Speech at the corner of the mouth blows on a headset's microphone, and this piece must slow the breath without dulling the voice. It goes over a smooth round head. From the front face backward, the head is 9.6 to 9.4 mm across for 6.2 mm, narrows over 5 mm to 5.2 mm, and goes on as a 5 mm neck for another 7 mm. Sound enters at the front face. The piece must stay on when the wearer moves, yet come off by hand for cleaning or replacement. Indoor use; 50,000 a year.

Breath has to be slowed over a distance while sound passes, which open-celled foam does. Reticulated polyurethane is bored and shaped from a plug instead of being moulded, because moulding would leave a skin that closes the cells.

The body is 22.5 mm across and 27.5 mm long. A 16.2 mm deep bore leaves 11.3 mm of foam before the sound holes and 6.4 mm beside the head. The flank bulges on a 25 mm radius and the ends are well rounded, so no edge faces the lips.

The bore is 8 mm, so the head stretches it by a fifth. Behind the wide part it can close in on the narrowing cone, which keeps it on without glue. How well it stops pops has to be tried with speakers.

The model, in CadQuery:

```python
"""Windscreen. Drawn with its bore relaxed; z runs forward from its open rear end. RIM_Z and FOAM_Z are measured forward from the rear of the head's neck"""

import math

import cadquery as cq

RIM_Z = 16.8
COVER_T = 1.4
FOAM_D, FOAM_L, FOAM_Z, FOAM_FLANK_R, FOAM_END_R = 22.5, 27.5, 2, 25, 6.5
FOAM_BORE, FOAM_DEPTH = 8, RIM_Z + COVER_T - FOAM_Z  # the head stretches the bore by a fifth

# the end rounds run tangent from the flat ends into the flank
flank_x = FOAM_D / 2 - FOAM_FLANK_R
reach = FOAM_FLANK_R - FOAM_END_R
rise = FOAM_L / 2 - FOAM_END_R
run = math.sqrt(reach**2 - rise**2)
end_x = flank_x + run
tangent_x = flank_x + run * FOAM_FLANK_R / reach
tangent_z = FOAM_L / 2 - rise * FOAM_FLANK_R / reach

foam = (
    cq.Workplane("XZ")
    .moveTo(0, 0)
    .lineTo(end_x, 0)
    .tangentArcPoint((tangent_x, tangent_z), relative=False)
    .threePointArc((FOAM_D / 2, FOAM_L / 2), (tangent_x, FOAM_L - tangent_z))
    .tangentArcPoint((end_x, FOAM_L), relative=False)
    .lineTo(0, FOAM_L)
    .close()
    .revolve(360, (0, 0, 0), (0, 1, 0))
    .cut(cq.Workplane("XY").circle(FOAM_BORE / 2).extrude(FOAM_DEPTH))
)

result = foam
```
